- Shields an alternator that stands on a mower's deck behind the engine, and carries a hand throttle.
- Datum: the alternator's upright axis and the deck's top face.
- Alternator: 112 mm diameter, ears to 108 mm each side, 152 mm high with its studs. It slides 24 mm either way, fore and aft. Two M8 draw bolts, 72 mm either side and 16 mm up, pull it rearward against this part with about 300 N in all.
- The engine's cowl ends 79 mm ahead, and a fixed frame tube passes 131 mm behind.
- Lid: sits 228 mm up, on four M5 screws: 45 mm ahead, 110 either side; 70 mm behind, 72 either side.
- Right side: throttle on two M5 screws, 44 mm ahead and 26 mm behind, 189 mm up; M25 cable gland 57 mm behind, 192 mm up.
- Rain, clippings, vibration.
- 600 a year.

Three walls are enough, since the engine closes the front. One strip of 2 mm DC01, laser cut and folded twice, makes a U 252 mm wide and 147 mm deep. Its rear wall is 86 mm behind the axis, which leaves 4 mm behind the alternator at the end of its travel.

The draw bolts pass through 9 mm holes in that wall, only 16 mm above the deck. Welded to the deck, the wall takes their pull close to its foot, where it can hardly bend.

Four tabs, 32 mm wide, fold inward to carry the lid. The walls stop 4 mm below the tabs' top faces, just where the tabs' bends begin, so the tabs fold without relief cuts.

The holes in tabs and throttle mount are 6.4 mm, for M5 clinch nuts: sheet of 2 mm holds too little thread, and with the lid on, no one can reach a loose nut inside. The gland has a 25.5 mm hole in the right wall.

The part in FreeCAD (millimetres):

```python
"""Alternator housing. Three walls, open to the engine, with four tabs for the lid.
The origin is on the engine's crankshaft, at the deck's top face, 231 mm ahead of the alternator's axis; +x is rearward, +y to the right."""

import math
import FreeCAD as App
import Part
from FreeCAD import Vector

SIDES = (-1, 1)  # left, right
SHEET = 2
CLEAR = {3: 3.4, 5: 5.5, 6: 6.6, 8: 9, 10: 11, 12: 13.5}  # clearance holes, ISO 273
CLINCH_HOLE = 6.4
POWER_GLAND = 25
CONDUIT_Z = 388
DECK_TOP = 196
CRANK_X = -130
ALTERNATOR_X = 101
DRAW_Y = 72
DRAW_UP = 16
HOUSING_FRONT, HOUSING_REAR, HOUSING_HALF, HOUSING_TOP, HOUSING_TAB = 40, 187, 126, 424, (32, 26)
LID_SCREWS = [(x, s * y) for x, y in ((56, HOUSING_HALF - 16), (HOUSING_REAR - 16, 72)) for s in SIDES]
THROTTLE_X, THROTTLE_Z, THROTTLE_PITCH = 92, 385, 70
HARNESS_X = 158


def rounded(shape, radius, points):
    """The shape with a fillet on each edge whose middle is at one of the points."""
    edges = [e for e in shape.Edges if any(e.CenterOfMass.isEqual(p, 1e-4) for p in points)]
    return shape.makeFillet(radius, edges)


def hole(diameter, point, way):
    """Cutter for a hole through the sheet whose outer face is at point and looks along way."""
    return Part.makeCylinder(diameter / 2, SHEET + 1, point, way * -1)


UP = Vector(0, 0, 1)
REAR = Vector(1, 0, 0)
RIGHT = Vector(0, 1, 0)
DECK_ORIGIN = Vector(CRANK_X, 0, DECK_TOP)

height, (tab_w, tab_l) = HOUSING_TOP - DECK_TOP, HOUSING_TAB
front, rear = HOUSING_FRONT - CRANK_X, HOUSING_REAR - CRANK_X
wall_h = height - 2 * SHEET

# Walls
walls = Part.makeBox(rear - front, 2 * HOUSING_HALF, wall_h, Vector(front, -HOUSING_HALF, 0))
inside_half = HOUSING_HALF - SHEET
walls = walls.cut(Part.makeBox(rear - front - SHEET + 1, 2 * inside_half, wall_h + 2, Vector(front - 1, -inside_half, -1)))
walls = rounded(walls, 2 * SHEET, [Vector(rear, s * HOUSING_HALF, wall_h / 2) for s in SIDES])
walls = rounded(walls, SHEET, [Vector(rear - SHEET, s * inside_half, wall_h / 2) for s in SIDES])

# Tab, with the wall's outer face at x = 0
tab = Part.makeBox(tab_l, tab_w, 12, Vector(-tab_l, -tab_w / 2, height - 12))
tab = tab.cut(Part.makeBox(tab_l - SHEET + 1, tab_w + 2, 12 - SHEET + 1, Vector(-tab_l - 1, -tab_w / 2 - 1, height - 13)))
tab = rounded(tab, 2 * SHEET, [Vector(0, 0, height)])
tab = rounded(tab, SHEET, [Vector(-SHEET, 0, height - SHEET)])

tabs = []
for x, y in LID_SCREWS:
    edge, angle = ((x, math.copysign(HOUSING_HALF, y)), math.copysign(90, y)) if x < ALTERNATOR_X else ((HOUSING_REAR, y), 0)
    place = App.Placement(Vector(edge[0] - CRANK_X, edge[1], 0), App.Rotation(UP, angle))
    tabs.append(tab.transformed(place.toMatrix()))
housing = walls.multiFuse(tabs).removeSplitter()

# Holes
holes = [hole(CLINCH_HOLE, Vector(x - CRANK_X, y, height), UP) for x, y in LID_SCREWS]
holes += [hole(CLEAR[8], Vector(HOUSING_REAR, s * DRAW_Y, DECK_TOP + DRAW_UP) - DECK_ORIGIN, REAR) for s in SIDES]
holes.append(hole(POWER_GLAND + 0.5, Vector(HARNESS_X, HOUSING_HALF, CONDUIT_Z) - DECK_ORIGIN, RIGHT))
holes += [hole(CLINCH_HOLE, Vector(THROTTLE_X + s * THROTTLE_PITCH / 2, HOUSING_HALF, THROTTLE_Z) - DECK_ORIGIN, RIGHT) for s in SIDES]
housing = housing.cut(holes)

result = housing
Part.show(result)
```
